An underwater vehicle of 4.4 kg stands on a skid and is trimmed with loose weights. This part joins both to the hull's belly. Datum: hull's middle, x forward, ground at z = 0 (mm).
- Hull: a round-ended recess, half width 28.5 about x = ±121, from z = 41 up to its floor at z = 43. Six M3 holes at x = −31.5, 7.5 and 46.5, y = ±25. Tool brackets of up to 0.3 kg, open for 40 between the rows, share these screws from below.
- Skid: an 8 mm rod crosses at x = −63.5 and 86, its axis at z = 33.5, with M3 threads at y = ±9.
- Weights: up to eight steel bars, 15 × 33 × 6, which must not shift. A soft pad, 2 thick, is glued to the recess floor above them.
- It floods by itself.
- 2,000 a year, in sea water.

Loads are small and the shape is busy, so one PC-ABS moulding does it all. A 2 mm plate fills the recess flush, with at least 0.2 mm of play round its edge. From it hangs a hollow mount, 187 × 39 mm, reaching down to z = 32, with 2 mm walls.

Two saddles, 8.4 mm wide at the roof and wider below, cross the mount. The rod bears upward against them at z = 37.5, so the vehicle's weight presses the moulding against the hull, and the screws from inside only hold the skid on.

Between the saddles, dividers at 16.6 mm pitch make eight pockets. They rise 4 mm beside the 6 mm bars, which leaves 2 mm to grip. The pocket floor is the back of a shallow channel in the underside. It puts the bars' tops at z = 41.5, so the pad is squeezed by 0.5 mm and holds them down. Water enters by two 3.4 mm holes in the mount's floor, at x = −73 and 98, y = 0, clear of the rod, and runs over saddles and dividers at z = 39.5 into the pockets. A slot 10 mm wide goes through the 2 mm plate across each end wall of the mount, from x = −85 to −77 and from 102 to 110, so that air leaves over the wall at z = 41. Only some 4.5 cm³ round the pad stays, which lifts as much as a fifth of a bar weighs in water, and less with depth.

A hole in the middle of each saddle is simpler, but does not flood the mount. The rod lies against it and leaves a slit of at most 0.4 mm. It opens into the mount only at z = 39.5, above the rooms that it should fill, and while the vehicle is level the air in them has no proper way out: 13 cm³ with eight bars, 35 cm³ with none, which upsets the trim by up to 1.7 bars and shrinks with depth.

CAD program (build123d, mm):

```python
"""Belly plate."""

import math
from build123d import *

HALF = 121
BELLY_Z = 41
AXIS_Z = 90
CAST_DRAFT = 1.2
PLATE_R, PLATE_T = 28.3, 2
MOUNT_X, MOUNT_L, MOUNT_W, MOUNT_Z, CHANNEL_W, CHANNEL_DEPTH = 12.5, 187, 39, 32, 15, 1.5
BELLY_SCREWS = [(7.5 + 39 * k, side * 25) for k in (-1, 0, 1) for side in (1, -1)]
SKID_D = 8
SKID_BARS = (-63.5, 86)
SKID_Z = 33.5
SKID_SCREWS = [(x, side * 9) for x in SKID_BARS for side in (1, -1)]
SADDLE_W, SADDLE_Z = 10.4, SKID_Z + SKID_D / 2
WEIGHT_PITCH = 16.6
DIVIDER_T = 1.2
DIVIDER_H = 4
WEIGHT_SEATS = [sum(SKID_BARS) / 2 + WEIGHT_PITCH * (k - 3.5) for k in range(8)]
WEIGHT_Z = MOUNT_Z + PLATE_T + CHANNEL_DEPTH
FLOOD_HOLES = [(-73, 0), (98, 0)]  # in the mount's floor, clear of the rod
VENTS, VENT_L, VENT_W = [(MOUNT_X + end * MOUNT_L / 2, 0) for end in (-1, 1)], 8, 10  # across the mount's end walls


def tan(degrees):
    return math.tan(math.radians(degrees))


CAST = tan(CAST_DRAFT)
CUT, COMMON = Mode.SUBTRACT, Mode.INTERSECT


def outline(points, plane=Plane.XZ):
    """A polygon; a point's third number is the radius of its corner."""
    with BuildSketch() as sketch:
        Polygon(*[point[:2] for point in points], align=None)
        for point in points:
            if len(point) > 2:
                fillet(sketch.vertices().sort_by_distance((*point[:2], 0))[0], point[2])
    face = sketch.face()
    return plane * (face if face.normal_at().Z > 0 else -face)


def slot(start, end, width, plane=Plane.XY, across=0):
    """A slot that reaches from start to end along the plane's x."""
    with BuildSketch(plane) as sketch:
        with Locations(((start + end) / 2, across)):
            SlotOverall(end - start, width)
    return sketch.sketch


def rib(x, top, bottom, thick, half_width):
    """A cross rib with draft, as thick as named at its free edge."""
    root = thick + 2 * abs(top - bottom) * CAST
    with BuildPart() as part:
        extrude(outline([(x - thick / 2, top), (x + thick / 2, top), (x + root / 2, bottom), (x - root / 2, bottom)]), half_width, both=True)
    return part.part


def mount_body(inset):
    """The accessory mount with its two saddles and its channel; with an inset, the room behind it."""
    top, low, ends = BELLY_Z + PLATE_T + inset, MOUNT_Z + inset, MOUNT_L / 2 - inset
    with BuildPart() as body:
        extrude(slot(MOUNT_X - ends, MOUNT_X + ends, MOUNT_W - 2 * inset, Plane.XY.offset(top)), low - top, taper=1.5)
        fillet(body.edges().group_by(Axis.Z)[0], 4.5 - inset)
        for x in SKID_BARS:
            half = SADDLE_W / 2 + inset
            extrude(outline([(x - half + 1, SADDLE_Z + inset), (x + half - 1, SADDLE_Z + inset), (x + half + 0.3, low - 1), (x - half - 0.3, low - 1)]), MOUNT_W, both=True, mode=CUT)
        with Locations((sum(SKID_BARS) / 2, 0, low)):
            Box(SKID_BARS[1] - SKID_BARS[0], CHANNEL_W + 2 * inset, 2 * CHANNEL_DEPTH, mode=CUT)
    return body.part


with BuildPart() as plate:
    extrude(slot(-HALF - PLATE_R, HALF + PLATE_R, 2 * PLATE_R, Plane.XY.offset(BELLY_Z)), PLATE_T)
    add(mount_body(0))
    add(mount_body(PLATE_T), mode=CUT)
    with BuildPart() as dividers:
        for x in (*WEIGHT_SEATS, WEIGHT_SEATS[-1] + WEIGHT_PITCH):
            add(rib(x - WEIGHT_PITCH / 2, WEIGHT_Z + DIVIDER_H, MOUNT_Z, DIVIDER_T, MOUNT_W))
        add(mount_body(PLATE_T - 0.3), mode=COMMON)
    with Locations(*BELLY_SCREWS, *SKID_SCREWS, *FLOOD_HOLES):
        Cylinder(1.7, 2 * AXIS_Z, mode=CUT)
    with Locations(*[(x, y, BELLY_Z + PLATE_T) for x, y in VENTS]):  # air leaves over the walls, at the plate's underside
        Box(VENT_L, VENT_W, 2 * PLATE_T, mode=CUT)

result = plate.part
```
